Needed: the two broad walls of a tapered, four-walled pedestal column under a welding robot.

- The column stands between a level foot plate and a level top frame, 1,118 mm apart.
- Outside, it measures 560 × 490 mm at the foot and 436 × 436 mm at the top, centred. These walls are the 560 mm ones.
- The two end walls stand between them, with their outer faces flush with these walls' edges.
- The robot puts an overturning moment of 1.1 kN m on the top, and 4.2 kN m about the vertical in a runaway.
- The column's bending may move a point 1.42 m from the axis by 0.05 mm at most.
- People brush past the corners.
- 1,000 walls a year.

Stiffness is the test here, so I work with the box that the four walls form. With 8 mm walls and its smallest section, 436 mm square, I = (436⁴ − 420⁴) / 12 = 4.2 × 10⁸ mm⁴. The top tilts by 1.1 × 10⁶ × 1,118 / (210,000 × 4.2 × 10⁸) = 0.014 mrad, or 0.02 mm at 1.42 m. Torsion adds only 1.4 MPa of shear. A thinner wall would still pass, but 8 mm welds more evenly to the heavy foot plate and top frame.

Each wall is a flat trapezium of S235, laser cut, 560 mm wide at the foot and 436 mm at the top. It leans inward by 1.4°, so its height along the slope is 1,118.1 mm. The two long edges of the outer face become the column's corners, and I break them by 0.5 mm. One wall weighs 35 kg.

CAD program (FreeCAD, mm):

```python
"""Column side, drawn lying flat: outer face up, foot along X, top toward +Y. The long edges of its outer face are the column's corners."""

import math
import FreeCAD as App
import Part
from FreeCAD import Vector

EDGE_BREAK = 0.5
HEIGHT = 1200
PLATE = 20
FLOOR_GAP = 25
COLUMN_LONG, COLUMN_WIDE, COLUMN_TOP, COLUMN_WALL = 560, 490, 436, 8
TOP_THICK = 22
TOP_FRAME_THICK = 15
COLUMN_Z = FLOOR_GAP + PLATE
COLUMN_H = HEIGHT - TOP_THICK - TOP_FRAME_THICK - COLUMN_Z

LEAN_Y = math.atan((COLUMN_WIDE - COLUMN_TOP) / 2 / COLUMN_H)


def column_flat(foot, top, lean):
    high = (COLUMN_H - COLUMN_WALL * math.sin(lean)) / math.cos(lean)
    corners = [
        Vector(-foot / 2, 0, 0),
        Vector(foot / 2, 0, 0),
        Vector(top / 2, high, 0),
        Vector(-top / 2, high, 0),
    ]
    return Part.Face(Part.makePolygon(corners + corners[:1]))


def column_side_flat():
    return column_flat(COLUMN_LONG, COLUMN_TOP, LEAN_Y)


wall = column_side_flat().extrude(Vector(0, 0, COLUMN_WALL))
outer_edges = [e for e in wall.Edges if abs(e.CenterOfMass.z - COLUMN_WALL) < 1e-6]
wall = wall.makeChamfer(EDGE_BREAK, sorted(outer_edges, key=lambda e: e.Length)[-2:])

result = wall
Part.show(result)
```
